Identification label for an air slide used in machine shops.
- Place: the flat top of an anodised aluminium block, on the strip between the mounting screws' counterbores and the right edge. The strip is 23.6 mm wide and 79 mm long.
- It must leave the counterbores free and must not overhang the edge, because the side air ports open about 1.5 mm below it and a fitting there would catch the film.
- Room for a type number and ratings, readable from above. Air tubes from two swivelling elbows on the block's top can cross over the strip.
- It sees coolant mist, oily fingers and wiping, and must not lift at the corners.
- Put on by hand, without screws or rivets.
- 1,500 a year.

Paper would soak up coolant, so this is white self-adhesive polyester film, 0.1 mm thick. Polyester stands oil and wiping, and the adhesive needs no holes in the block. A steel-rule die cuts it; such a die is cheap enough for 1,500 pieces a year.

The label measures 15.6 x 58 mm. On a strip 23.6 mm wide that leaves about 8 mm to share between the edge and the counterbores. The assembly as drawn shares it badly: the label's middle lies 41.9 mm from the block's centre line, which leaves only 1.1 mm to the block's edge, and 3° askew swings a corner out by 1.5 mm, over the edge. The assembly's designer is asked to move the label 3 mm inward, to 38.9 mm from the centre line, before any are put on. That leaves about 4 mm on each side; a label put on 5° askew by hand swings its corners out by 2.5 mm and then still touches neither. The length gives a line of type number and ratings room to be read from above. Where an air tube hides the print, its elbow can be swivelled aside. The corners have a 1 mm radius, since a sharp corner is where a wiping cloth starts to peel film.

CAD program (CadQuery, mm):

```python
"""Label."""

import cadquery as cq

LABEL_W = 15.6
LABEL_L = 58
LABEL_T = 0.1
LABEL_R = 1

result = (
    cq.Workplane("XY")
    .rect(LABEL_W, LABEL_L)
    .extrude(LABEL_T)
    .edges("|Z")
    .fillet(LABEL_R)
)
```
